On the side without a motor, three meshing gears of a rail robot's carriage need a greased housing that also supports the outer ends of two wheel shafts. Measured from midway between those shafts (x along the rail, y up, depth from the side plate's face), the gears are 78 mm across at (±50, 0) and (0, -55.9) and 14 mm deep; 28 × 8 mm bearings, pressed on the wheel shafts, start at depth 17 and load their seats with up to 530 N, and the third shaft ends at 17.5 ±0.9. The plate has M5 threads at (0, 26) and (±48.5, -57) and 4 mm dowels, 7 mm proud, at (±56, -47.5); a swinging arm needs a 16 mm radius clear round (0, 49), and its 8 mm spring pushes down with 16 N at x = 24, y = 40, depth 8; 80 a year.

Bearing seats that must line up with the plate call for a stiff, accurate block, so I mill it from 6061 plate, 28 mm thick. Nearly everything is cut from the joint face in one set-up; only the spring's pocket needs another.

Three overlapping 81 mm pockets, 17 mm deep, clear the gears by 1.5 mm and leave a 3 mm outer wall. The seats are 28.01 mm in diameter and 8.3 mm deep. The bearings slide in and keep 0.3 mm behind them, so tightening the case can't preload them. A 24 mm relief behind each keeps the inner ring free.

The third shaft's end varies in depth, so it gets a recess 2 mm deep. Two dowel holes locate the case, and three M5 screws pass right through. A notch of 17 mm radius clears the arm. The spring stands in a pocket 8.5 mm across and 3.5 mm deep in the upper edge.

The part in OpenSCAD (millimetres):

```openscad
// Idle gear case.

$fn = 192;
eps = 0.01;

CLEAR_5 = 5.5;  // ISO 273 medium
LEAD_IN = 0.5;  // chamfer on seats, spigots and shaft ends
SLIP = 0.02;  // clearance of a hub that slides on, or a dowel in its second part
SHOULDER_L = 16;
RAIL_Z = 450;
RAIL_H = 120;
FLANGE = 10;
WHEEL_D = 70;
WHEEL_BASE = 100;
WHEEL_Z = RAIL_Z + FLANGE + WHEEL_D / 2;
B6001 = [12, 28, 8];
MODULE = 1.5;
TEETH = 50;
CROSS_DROP = sqrt(pow(MODULE * TEETH, 2) - pow(WHEEL_BASE / 2, 2));
WHEEL_AT = [[WHEEL_BASE / 2, 0], [-WHEEL_BASE / 2, 0]];
CROSS_AT = [0, -CROSS_DROP];
GEAR_AT = concat(WHEEL_AT, [CROSS_AT]);
PLATE_OUT = 42;
PLATE_T = 10;
PLATE_FACE = PLATE_OUT + PLATE_T;
SEAT_RELIEF = 24;  // bore behind a 6001, clear of its inner ring
MEASURE_D = 32;
MEASURE_AT = [0, RAIL_Z + RAIL_H - FLANGE - MEASURE_D / 2 - WHEEL_Z];
MEASURE_ARM_OUT = PLATE_FACE + 1.1;
MEASURE_ARM_T = SHOULDER_L - 2.2;
MEASURE_SPRING_ALONG = 24;
MEASURE_POCKET = [8.5, 3.5];  // diameter, depth
CASE_R = 43.5;
CASE_ROOM_R = 40.5;
CASE_H = 28;
CASE_ROOM = 17;
CASE_NOTCH = 17;
CASE_SCREWS = [[0, 26], [-48.5, -57], [48.5, -57]];
CASE_DOWELS = [[-56, -47.5], [56, -47.5]];
CASE_DOWEL_DEEP = 8;
// the outer bearings float, so that the case's screws cannot preload them
CASE_SEAT_DEEP = B6001[2] + 0.3;
CASE_RELIEF_DEEP = B6001[2] + 1;
CASE_TIP_ROOM = 2;  // recess in the idle case for the cross shaft's end and its circlip

MEASURE_MIDDLE = MEASURE_ARM_OUT + MEASURE_ARM_T / 2;
CASE_SPRING_SEAT = [MEASURE_SPRING_ALONG, -CASE_R, PLATE_FACE - MEASURE_MIDDLE];
CASE_SEAT = B6001[1] + SLIP / 2;  // the case slides on over bearings that are pressed on their shafts

function turned_over(points) = [for (p = points) [p[0], -p[1]]];

// Cutters that go down from z = 0.
module holes(points, d, depth) {
    for (p = points)
        translate([p[0], p[1], -depth])
            cylinder(h = depth + eps, d = d);
}

module mouths(points, d, outer) {
    deep = (outer - d) / 2;
    for (p = points)
        translate([p[0], p[1], -deep])
            cylinder(h = deep + eps, r1 = d / 2, r2 = outer / 2 + eps);
}

// Bores with a lead-in.
module seats(points, d, depth) {
    holes(points, d, depth);
    mouths(points, d, d + 2 * LEAD_IN);
}

module case_outline() {
    difference() {
        offset(r = CASE_R) polygon(GEAR_AT);
        translate(MEASURE_AT) circle(CASE_NOTCH);
    }
}

// Its joint face lies on z = 0 and looks up, so the case is turned over about X:
// up on the carriage is -Y here, and depth from the plate runs along -Z.
// The idle one carries the measuring arm's spring.
module idle_gear_case() {
    gears = turned_over(GEAR_AT);
    wheels = [gears[0], gears[1]];
    screws = turned_over(CASE_SCREWS);
    dowels = turned_over(CASE_DOWELS);

    difference() {
        translate([0, 0, -CASE_H])
            linear_extrude(height = CASE_H)
                rotate(180) case_outline();

        holes(gears, 2 * CASE_ROOM_R, CASE_ROOM);
        translate([0, 0, -CASE_ROOM]) {
            seats(wheels, CASE_SEAT, CASE_SEAT_DEEP);
            holes(wheels, SEAT_RELIEF, CASE_RELIEF_DEEP);
        }
        holes(screws, CLEAR_5, CASE_H + eps);
        holes(dowels, 4 + SLIP, CASE_DOWEL_DEEP);

        translate([0, 0, -CASE_ROOM])
            holes([gears[2]], SEAT_RELIEF, CASE_TIP_ROOM);
        translate(CASE_SPRING_SEAT)
            rotate([90, 0, 0])
                holes([[0, 0]], MEASURE_POCKET[0], MEASURE_POCKET[1]);
    }
}

idle_gear_case();
```
